Each planet of a gearbox's output stage turns on a pin that stands out from a carrier on one side only. Heights are measured from the carrier's face.
- Carrier: tempered steel, with a reamed 8.1 mm hole, 8.3 mm deep to a vented floor.
- A 0.3 mm washer lies on the face, and the planet fills 0.3 to 10.3 mm. A thrust disc begins at 10.5 mm.
- Twenty loose needles of 1.5 mm run directly on the pin, inside the planet's 11.135 mm bore, with 0.01 mm of play. They arrive on a loading plug, which the pin pushes out as the planet is fitted.
- Load: 1,390 N at peak, at the middle of the planet; 873 N steadily, at 450 rpm.
- It must not work loose, and nothing may stand proud of the planet. 4,500 a year.

The needles run on the pin itself, so it has to be as hard and smooth as a bearing ring: 100Cr6, turned, hardened, ground and polished.

One diameter does both jobs. The needles need 11.135 - 2 x 1.5 - 0.01 = 8.125 mm, and that is 0.025 mm tight in the 8.1 mm hole. The pin can be ground in one pass without a step, which would weaken it right where it bends most.

It is 18.6 mm long: 8.3 mm down to the carrier's floor and 10.3 mm up to the end of the planet, 0.2 mm short of the disc. At the carrier's face the bending stress is 1,390 x 5.3 / 52.7 = 140 MPa.

Both ends have a 0.3 mm chamfer, one to enter the hole and the other to lead the needles on as the plug leaves.

The part in build123d (millimetres):

```python
"""Second pin. z = 0 is its free end, 10.3 mm above the carrier's face; z runs into the carrier, to the floor of the hole at 18.6 mm."""

from math import cos, radians, sin
from types import SimpleNamespace as Sizes
from build123d import *

LEAD_IN = 0.5
EDGE = 0.3
END_PLAY = 0.2  # of each planetary stage
B16003 = Sizes(bore=17, d=35, width=8, inner=20.5, outer=32, balls=10, ball=4.5)  # inner, outer: where the seals end
B6903 = Sizes(bore=17, d=30, width=7, inner=20.5, outer=27, balls=11, ball=3.5)
MODULE = 0.7
PLANETS = 3
RING_TEETH = 72
FIRST = Sizes(sun=18, planet=27, width=8, hole=8)  # hole: bored for a planet pin
SECOND = Sizes(sun=24, planet=24, width=10, hole=8.1)  # a full set of needles just closes round this pin
PIN_PRESS = 0.025
PIN_FLOOR = 0.6
NEEDLE_D, NEEDLE_PLAY, NEEDLE_END_PLAY = 1.5, 0.01, 0.2
WASHER = 0.3
DISC = 0.5
CARRIER_D, CARRIER = 47, 4.7
SPIGOT_END_AT = 43.4
MOUNT_FACE_AT = 94.5
PILOT = 3
OUTER_BEARING_SUNK = 2.5  # under the pilot's face
SHOULDER = 0.5
SPACER = 2.5
FIRST.disc_at = SPIGOT_END_AT
SECOND.disc_at = FIRST.disc_at + DISC + END_PLAY + FIRST.width + WASHER + CARRIER
for stage in (FIRST, SECOND):
    stage.at = stage.disc_at + DISC + END_PLAY
    stage.carrier_at = stage.at + stage.width + WASHER
    stage.needle = stage.width - NEEDLE_END_PLAY
    stage.pin_circle = MODULE * (stage.sun + stage.planet)
    stage.ratio = 1 + RING_TEETH / stage.sun
OUTPUT_SHIM_AT = MOUNT_FACE_AT + PILOT - OUTER_BEARING_SUNK
OUTER_BEARING_AT = OUTPUT_SHIM_AT - B16003.width
FLANGE_STEP_AT = OUTER_BEARING_AT - SPACER  # step and spacer are equally long, so the bearings keep their own play
INNER_BEARING_AT = FLANGE_STEP_AT - B6903.width
SECOND_CARRIER = INNER_BEARING_AT - SHOULDER - SECOND.carrier_at
for stage, thickness in ((FIRST, CARRIER), (SECOND, SECOND_CARRIER)):
    stage.seat = thickness - PIN_FLOOR
    stage.pin_d, stage.pin = stage.hole + PIN_PRESS, stage.width + WASHER + stage.seat
    stage.needle_circle = stage.pin_d + NEEDLE_D + NEEDLE_PLAY / 2
    stage.bore = stage.pin_d + 2 * NEEDLE_D + NEEDLE_PLAY


def polar(radius, angle):
    return radius * cos(angle), radius * sin(angle)


def bolt_circle(diameter, count, start=0):
    return [polar(diameter / 2, radians(start + 360 * k / count)) for k in range(count)]


FIRST.pins, SECOND.pins = bolt_circle(FIRST.pin_circle, PLANETS), bolt_circle(SECOND.pin_circle, PLANETS)


def half_section(corners):
    """The half section of a round piece, from (diameter, z) corners."""
    return Face(Wire.make_polygon([(d / 2, 0, z) for d, z in corners]))


def lead_in(diameter, z, way, edge=LEAD_IN, stock=0):
    """The chamfer at which a diameter begins (way 1) or ends (way -1). In a bore, edge and grinding stock are negative."""
    return [(diameter - 2 * edge, z), (diameter + stock, z + way * abs(edge + stock / 2))][::way]


def rod_corners(diameter, length, edge=EDGE, start=0, stock=0):
    """A diameter with both ends chamfered."""
    return lead_in(diameter, start, 1, edge, stock) + lead_in(diameter, start + length, -1, edge, stock)


def solid_section(outside):
    return half_section([(0, outside[0][1]), *outside, (0, outside[-1][1])])


FIRST.turn, SECOND.turn = 0, 180 / (SECOND.sun + RING_TEETH)
stage = SECOND

with BuildPart() as pin:
    revolve(solid_section(rod_corners(stage.pin_d, stage.pin)), Axis.Z)

result = pin.part
```
